Three wires of 1.3 mm diameter are soldered to pads at the corner of a circuit board inside a moving joint, and this part keeps their flexing away from the solder. From the board's centre the wires run square to the corner's diagonal at 44.3, 45.6 and 46.9 mm, lying side by side on the board. They all leave to the same side. Their pads are 1.6 mm wide and lie 2.2 mm apart across the diagonal, the middle one on it, and the wire at 44.3 mm ends on the pad nearest to that side. Two magnets have their edges 3.7 mm to either side of the diagonal: the one that the wires pass over lies 0.6 mm below the board's surface, and the other stands 0.6 mm out of it and limits the width. At 4 of the clamps needed in a year, those of the service leads, the wires run out along the diagonal instead, 2.2 mm apart. It works indoors, and 52 are needed a year.

The clamp has to fit beside a magnet that stands out 3.7 mm from the diagonal, and press on three thin wires. At this size I print it in resin, on its back, many to a plate.

It is a small hook in section. A foot 1.3 mm long stands on the board on the inner side of the wires, and a roof 1.2 mm thick reaches over all three. The space under the roof is 4.1 mm long, for 3.9 mm of wires, and 1.2 mm high. That is 0.1 mm less than a wire, so the insulation is squeezed a little when the foot is glued down.

The clamp ends 3.5 mm from the diagonal on the side of the magnet that stands out, which leaves about 0.2 mm, and reaches 5.5 mm on the side where the wires leave. This width of 9 mm gives the foot 12 mm² of glue. The space is open toward the board, so the clamp can be set over wires that are already soldered, and at the outer end, where a service lead's wires run out. The top edges have 0.4 mm chamfers.

The wire at 44.3 mm sets the longer side. Its pad reaches 3.0 mm from the diagonal, so a roof that ended at 3.5 mm there too would hold at most 0.5 mm of its insulation, and its flexing would still reach the solder. At 5.5 mm the clamp lies over the magnet that is below the surface. That magnet's hole opens under the wire 4.6 mm from the diagonal, and there the wire could sink away from the roof, so only 1.6 mm of insulation would be squeezed. I therefore have the hole filled with epoxy, level with the board, before the wires are laid; then the clamp holds 2.5 mm, and the end of its foot has something to stand on.

CAD program (FreeCAD, mm):

```python
"""Wire clamp. Stands beside the magnet that stands out at a corner, and holds a lead's three wires down over their solder pads.
It reaches over the other magnet, whose hole is first filled with epoxy, level with the board.
x = 0 is the foot's inner edge, 42.2 mm from the board's centre, y = 0 the corner's diagonal and z = 0 the board's surface; the wires leave toward +y."""

import FreeCAD as App
import Part
from FreeCAD import Vector

CLAMP_FOOT = 1.3
CLAMP_L = 5.4
CLAMP_W = 9
CLAMP_REACH = 5.5  # from the diagonal to the side where the wires leave, well past the last pad
CLAMP_H = 2.4
CLAMP_GAP = 1.2

bridge = [
    (0, 0),
    (CLAMP_FOOT, 0),
    (CLAMP_FOOT, CLAMP_GAP),
    (CLAMP_L, CLAMP_GAP),
    (CLAMP_L, CLAMP_H - 0.4),
    (CLAMP_L - 0.4, CLAMP_H),
    (0.4, CLAMP_H),
    (0, CLAMP_H - 0.4),
    (0, 0),
]
profile = Part.Face(Part.makePolygon([Vector(x, CLAMP_REACH, z) for x, z in bridge]))
clamp = profile.extrude(Vector(0, -CLAMP_W, 0))  # toward -y, up to the magnet that stands out

result = clamp
Part.show(result)
```
